This block of a small servo carries its gear deck. 4,000 a year, used dry. Datum: centre of the cover joint, x lengthwise, z up, in mm.
- Tray opening: 24.0×8.2.
- Cover room: 19.7×7.1, corners R2.45.
- Lower case: joint at z -6.5, tongue 3.74 wide, 0.6 high, ending at x 11.17.
- M1 screws: x ±10.65, y ±2.95.
- Motor: Ø7.95 at x -6.3, front at z -1.5, bush Ø3.47.
- Gear pins: Ø1.193, at x -2.85 down to z -1.45, at x 1.65 to z -3.3; 40 N.
- Wheels on them: at x -2.85, Ø4.9 from z -1.0 and Ø6.7 from -0.1; at x 1.65, Ø6.7 from -0.55.
- Output, x 6.3: bearing 2×6×2.5, top z -1.1, 40 N; potentiometer Ø6.4, top z -4.1, 3.2 tab reaching 4.4 motorward.
- Electrics: x -1.65 to 9.75, 6.7 wide, below z -5.

Motor and tray leave no room for a wall, so I make the block 23.5 x 8.0 mm and let the 8.0 mm motor bore break both faces. Windows 3.1 mm wide remove the feather edges and leave 0.31 mm beside them.

It is milled from 7075-T6. Bore and bay are cut from the seam. All gear-deck seats then follow in one set-up, which keeps the shaft centres true.

Recesses 1.1 mm deep sink the lowest wheels, and 2.2 mm bosses carry the gear stacks. The sockets are 1.2 mm, so the pins slide in with 0.007 mm. The short pin enters only 0.45 mm, because the motor lies right under it.

The bearing seat is 0.004 mm tight and ends on a 0.5 mm lip. The potentiometer's pocket is keyed by its tab. Two end spigots, 1.0 mm high with 0.03 mm of play a side, locate the cover.

The model, in FreeCAD:

```python
"""Middle case."""

import math
import FreeCAD as App
import Part
from FreeCAD import Vector

LENGTH, THICK, CORNER = 23.5, 8.0, 0.8
SEAM_Z = -6.5
WINDOW_W = 3.1
WINDOW_TOP_Z = -1.1
EDGE_BREAK = 0.1
LEAD_IN, LEAD_ANGLE, SEAT_FLARE = 0.3, 30, 0.05  # length and slope of the lead-ins; a bearing seat's is flatter
FLARE = LEAD_IN * math.tan(math.radians(LEAD_ANGLE))
SCREW_X, SCREW_Y, SCREW_CLEAR = 10.65, 2.95, 1.1
SCREWS = [(sx * SCREW_X, sy * SCREW_Y) for sx in (1, -1) for sy in (1, -1)]
HOOD_LENGTH = 20.6
HOOD_R = 2.9
HOOD_WALL = 0.45
ROOM_LENGTH, ROOM_W, ROOM_R = HOOD_LENGTH - 2 * HOOD_WALL, THICK - 2 * HOOD_WALL, HOOD_R - HOOD_WALL
MODULE = 0.3
# Teeth of the gears
MOTOR_PINION, FIRST_WHEEL = 8, 15
PINION = 9
WHEEL = 21
LAST_PINION, OUTPUT_WHEEL = 10, WHEEL
FINE_FACE = 0.3
WHEEL_GAP = 0.15
GEAR_1_Z = -1.0
PLAY = 0.03
SOCKET_D = 1.2
SOCKET_Z = -3.5
RECESS_Z, RECESS_D, FIRST_RECESS_D, SHALLOW_Z, THRUST_D = -1.1, 7.0, 5.6, -0.3, 2.2  # the first three wheels run sunk in the deck


def pitch_d(teeth):
    return MODULE * teeth


def centres(pinion, wheel):
    return (pitch_d(pinion) + pitch_d(wheel)) / 2


OUTPUT_X = 6.3
LONG_PIN_X = OUTPUT_X - centres(LAST_PINION, OUTPUT_WHEEL)
SHORT_PIN_X = LONG_PIN_X - centres(PINION, WHEEL)
MOTOR_X = SHORT_PIN_X - centres(MOTOR_PINION, FIRST_WHEEL)
GEAR_2_Z = GEAR_1_Z + FINE_FACE + WHEEL_GAP
LOWER_BEARING_D, LOWER_BEARING_W = 6.0, 2.5
BEARING_PRESS = 0.004
MOUTH_D = 6.4
LOWER_SEAT_D = LOWER_BEARING_D - BEARING_PRESS
MOTOR_BORE_D = 8.0
DECK_T = 1.5
BUSH_D = 3.5
NOTCH_Y = 2.5
FLARED_W = 6.0  # the lead-ins of the motor bores stop short of the thin edges of the windows
BAY_X0 = -1.8
BAY_X1 = 9.9
BAY_W = 7.0
BAY_R = 1.6
BAY_ROOF_Z = -4.8
NICHE_X = 11.2
NICHE_W = 3.8
SMALL_R = 1.1
SPIGOT_X, SPIGOT_H, DECK_HOLE_D = 7.4, 1.0, 5.0
POT_D = 6.4
POT_Z = -4.1
POT_TAB_W = 3.2
POT_TAB_REACH = 4.4
POT_PLAY = 0.2


def span(x0, x1, width, radius, z, grow=0):
    """A rounded rectangle on the centre line, from x0 to x1, at height z and offset outwards by grow."""
    x0, x1, y, r = x0 - grow, x1 + grow, width / 2 + grow, radius + grow
    k = r * (1 - math.sqrt(0.5))
    return Part.Wire([
        Part.LineSegment(Vector(x0 + r, -y, z), Vector(x1 - r, -y, z)).toShape(),
        Part.Arc(Vector(x1 - r, -y, z), Vector(x1 - k, -y + k, z), Vector(x1, -y + r, z)).toShape(),
        Part.LineSegment(Vector(x1, -y + r, z), Vector(x1, y - r, z)).toShape(),
        Part.Arc(Vector(x1, y - r, z), Vector(x1 - k, y - k, z), Vector(x1 - r, y, z)).toShape(),
        Part.LineSegment(Vector(x1 - r, y, z), Vector(x0 + r, y, z)).toShape(),
        Part.Arc(Vector(x0 + r, y, z), Vector(x0 + k, y - k, z), Vector(x0, y - r, z)).toShape(),
        Part.LineSegment(Vector(x0, y - r, z), Vector(x0, -y + r, z)).toShape(),
        Part.Arc(Vector(x0, -y + r, z), Vector(x0 + k, -y + k, z), Vector(x0 + r, -y, z)).toShape(),
    ])


def block(outline, height):
    return Part.Face(outline).extrude(Vector(0, 0, height))


def disc(x, d, z0, z1, y=0):
    """A cylinder from height z0 up to z1."""
    return Part.makeCylinder(d / 2, z1 - z0, Vector(x, y, z0))


def mouth(x, d, z, way, flare=FLARE):
    """The lead-in of a round hole, which opens at height z and runs up (1) or down (-1) from there."""
    return Part.makeCone(d / 2 + flare, d / 2, LEAD_IN, Vector(x, 0, z), Vector(0, 0, way))


def motor_mouth(way):
    keep = Part.makeBox(LENGTH, FLARED_W, THICK, Vector(-LENGTH / 2, -FLARED_W / 2, SEAM_Z - THICK / 2))
    return mouth(MOTOR_X, MOTOR_BORE_D, SEAM_Z, way).common(keep)


def spigot(outline, z, height):
    """An upstand on the face at height z, with its lead-in."""
    shoulder = z + height - LEAD_IN
    upstand = block(span(*outline, z), height - LEAD_IN)
    tip = Part.makeLoft([span(*outline, shoulder), span(*outline, z + height, -FLARE)], True, True)
    return upstand.fuse(tip).removeSplitter()


case = block(span(-LENGTH / 2, LENGTH / 2, THICK, CORNER, SEAM_Z), -SEAM_Z)
case = case.makeChamfer(EDGE_BREAK, [e for e in case.Edges if abs(e.CenterOfMass.z - SEAM_Z) < 0.001])

# Two spigots locate the cover
spigots = spigot((PLAY - ROOM_LENGTH / 2, ROOM_LENGTH / 2 - PLAY, ROOM_W - 2 * PLAY, ROOM_R - PLAY), 0, SPIGOT_H)
spigots = spigots.cut(Part.makeBox(2 * SPIGOT_X, THICK, SPIGOT_H, Vector(-SPIGOT_X, -THICK / 2, 0)))
spigots = spigots.cut(disc(OUTPUT_X, MOUTH_D, 0, SPIGOT_H))
case = case.fuse(spigots).removeSplitter()

# Motor bore; its windows run on a little into the deck
window = block(span(MOTOR_X - WINDOW_W / 2, MOTOR_X + WINDOW_W / 2, THICK, SMALL_R, SEAM_Z), WINDOW_TOP_Z - SEAM_Z)
for side in (1, -1):
    case = case.cut(window.translated(Vector(0, side * (NOTCH_Y + THICK / 2), 0)))
case = case.cut(disc(MOTOR_X, MOTOR_BORE_D, SEAM_Z, -DECK_T))
case = case.cut(motor_mouth(1))

# Bay for the electrics, niche for the tongue, and the keyed pocket of the potentiometer
niche = (OUTPUT_X, NICHE_X, NICHE_W, SMALL_R)
case = case.cut(block(span(BAY_X0, BAY_X1, BAY_W, BAY_R, SEAM_Z), BAY_ROOF_Z - SEAM_Z))
case = case.cut(block(span(*niche, SEAM_Z), BAY_ROOF_Z - SEAM_Z))
case = case.cut(Part.makeLoft([span(*niche, SEAM_Z, FLARE), span(*niche, SEAM_Z + LEAD_IN)], True, True))
case = case.cut(disc(OUTPUT_X, POT_D + POT_PLAY, BAY_ROOF_Z, POT_Z))
tab = span(OUTPUT_X - POT_TAB_REACH - POT_PLAY / 2, OUTPUT_X, POT_TAB_W + POT_PLAY, SMALL_R, BAY_ROOF_Z)
case = case.cut(block(tab, POT_Z - BAY_ROOF_Z))
case = case.cut(mouth(OUTPUT_X, POT_D + POT_PLAY, BAY_ROOF_Z, 1))

# Recess in the gear deck, with a thrust boss and a socket for each pin; the short pin's lies over the motor
case = case.cut(disc(SHORT_PIN_X, RECESS_D, SHALLOW_Z, 0))
for x, d in ((SHORT_PIN_X, FIRST_RECESS_D), (LONG_PIN_X, RECESS_D), (OUTPUT_X, MOUTH_D)):
    case = case.cut(disc(x, d, RECESS_Z, 0))
case = case.removeSplitter()
for x, z, end, lead_in in ((SHORT_PIN_X, GEAR_1_Z, -DECK_T, EDGE_BREAK), (LONG_PIN_X, GEAR_2_Z, SOCKET_Z, LEAD_IN)):
    case = case.fuse(disc(x, THRUST_D, RECESS_Z, z)).removeSplitter()
    case = case.cut(disc(x, SOCKET_D, end, z))
    flare = FLARE * lead_in / LEAD_IN
    case = case.cut(Part.makeCone(SOCKET_D / 2 - flare, SOCKET_D / 2 + flare, 2 * lead_in, Vector(x, 0, z - 2 * lead_in)))

# Seats of the motor's bush and the lower bearing
case = case.cut(disc(MOTOR_X, BUSH_D, SEAM_Z, SPIGOT_H))
case = case.cut(Part.makeCone(BUSH_D / 2 + EDGE_BREAK, BUSH_D / 2 - EDGE_BREAK, 2 * EDGE_BREAK, Vector(MOTOR_X, 0, -DECK_T)))
case = case.cut(disc(OUTPUT_X, LOWER_SEAT_D, RECESS_Z - LOWER_BEARING_W, RECESS_Z))
case = case.cut(disc(OUTPUT_X, DECK_HOLE_D, SEAM_Z, SPIGOT_H))
case = case.cut(mouth(OUTPUT_X, LOWER_SEAT_D, RECESS_Z, -1, SEAT_FLARE))
for x, y in SCREWS:
    case = case.cut(disc(x, SCREW_CLEAR, SEAM_Z, SPIGOT_H, y))

result = case.removeSplitter()
Part.show(result)
```
